Return current enters a bridge rectifier at its minus terminal and must reach two diode clips. A flat conductor on the module's ceramic tile links them. Positions are from the tile's centre.

- Clip feet: 5 mm in x, 3 mm in y, centred at (-5, -6) and (5, -6); 35 A RMS each.
- Terminal foot: x 3 to 10, y -15.5 to -12.2; 50 A.
- Plus copper occupies the band y -2.5 to 2.5, everything beyond x = ±10.75 between y = -10 and 2.5, and the area left of x = -0.75 below y = -10.
- Spacing to plus copper: 1.5 mm, for 1,600 V peaks under gel.
- The tile is 41 x 35 mm; leave 1.5 mm bare at its edge. Its other copper is 0.3 mm thick.
- Quantity: 100,000 a year.

Three lands have to be joined inside a pocket of plus copper. The main body, 8.5 x 12 mm, runs straight from the right clip foot down to the terminal foot, so half the current takes a short, wide path.

An arm 4.5 mm wide reaches left to x = -9.25 for the other clip. Its section is 1.35 mm², the narrowest here. The 35 A leaves the clip foot at x = -2.5 and reaches the main body at x = 0.75, so only some 3 mm of arm carries it all, cooled by the ceramic.

A second arm, also 4.5 mm wide, extends right to x = 19 below the plus copper.

The track is blanked from 0.3 mm copper foil to match its neighbours, with 0.5 mm corner radii, and bonded directly to the tile.

CAD program (OpenSCAD, mm):

```openscad
// Minus track.

$fn = 96;

ceramic_l = 41;
ceramic_w = 35;
foil_t = 0.3;
foil_r = 0.5;
margin = 1.5;
gap = 1.5;
band_w = 5;     // plus band
bay_x = 10;     // middle of the gap between the bays
minus_y = -8.5; // front edges of the bays
plus_y = -10;
foil_x = ceramic_l / 2 - margin;
foil_y = ceramic_w / 2 - margin;
g = gap / 2;
band = band_w / 2;

minus_track = [
    [g, -foil_y],
    [foil_x, -foil_y],
    [foil_x, plus_y - gap],
    [bay_x - g, plus_y - gap],
    [bay_x - g, -band - gap],
    [g - bay_x, -band - gap],
    [g - bay_x, minus_y],
    [g, minus_y]
];

// Rounds the outer and inner corners alike
module fillet(r) {
    offset(r = -r) offset(r = 2 * r) offset(delta = -r) children();
}

module copper() {
    linear_extrude(height = foil_t)
        fillet(foil_r)
            polygon(minus_track);
}

copper();
```
